The screw that holds each propeller of a small drone should be hidden in use and easy to reach when a blade breaks. 400,000 covers a year.

Heights from the shoulder of the propeller's hub:
- Shoulder: 7.8 mm across.
- Spigot on it: 6.6 mm across and 1.8 mm high, with six ribs that reach 6.9 mm and yield when squeezed.
- Screw head: 2.7 mm wide, its top at 1.7 mm, inside the spigot.
- The cover goes on by hand and comes off with a fingernail or a small screwdriver, many times.
- It spins at up to 5,800 rpm and must stay on and in balance.
- Nothing limits the height above, but mass here loads the rotor.

A part that spins at 5,800 rpm should be round and light, so the cap is a dome of 4.6 mm radius with a short skirt. It is moulded in ABS, which is stiff enough to squeeze the spigot's ribs and keep its own bore.

The bore is 6.8 mm. It clears the 6.6 mm spigot and presses the ribs by 0.1 mm on the diameter, which holds the cap without a hook that would wear. The skirt is 1.5 mm long and stands on the hub's shoulder. Inside, the hollow continues as a dome and clears the spigot and the screw's head, leaving a wall of about 1.2 mm.

At its lower edge the skirt is 8.9 mm across, 0.55 mm wider than the shoulder on each side. That overhang is where a fingernail lifts it. The mould parts at the dome's widest line, so the outside releases freely from both halves. The bore is straight for 1.9 mm, without draft, so the cap stays on its core until an ejector sleeve pushes it off by the skirt's edge.

The part in build123d (millimetres):

```python
"""Cap. Z = 0 is the dome's widest line; the hub's shoulder lies at z = -1.5. SPIGOT_D is the bore that goes over the spigot."""

from functools import cache
from build123d import *

CAP_R = 4.6
CAP_SKIRT = 1.5
SPIGOT_D = 6.8


@cache
def make_cap():
    with BuildPart() as cap:
        with BuildSketch(Plane.XZ):
            with BuildLine():
                r = SPIGOT_D / 2
                RadiusArc((CAP_R, 0), (0, CAP_R), -CAP_R)
                Line((0, CAP_R), (0, r))
                RadiusArc((0, r), (r, 0.4), r + 0.1)
                Polyline((r, 0.4), (r, -CAP_SKIRT), (CAP_R - 0.15, -CAP_SKIRT), (CAP_R, 0))
            make_face()
        revolve(axis=Axis.Z)
    return cap.part


result = make_cap()
```
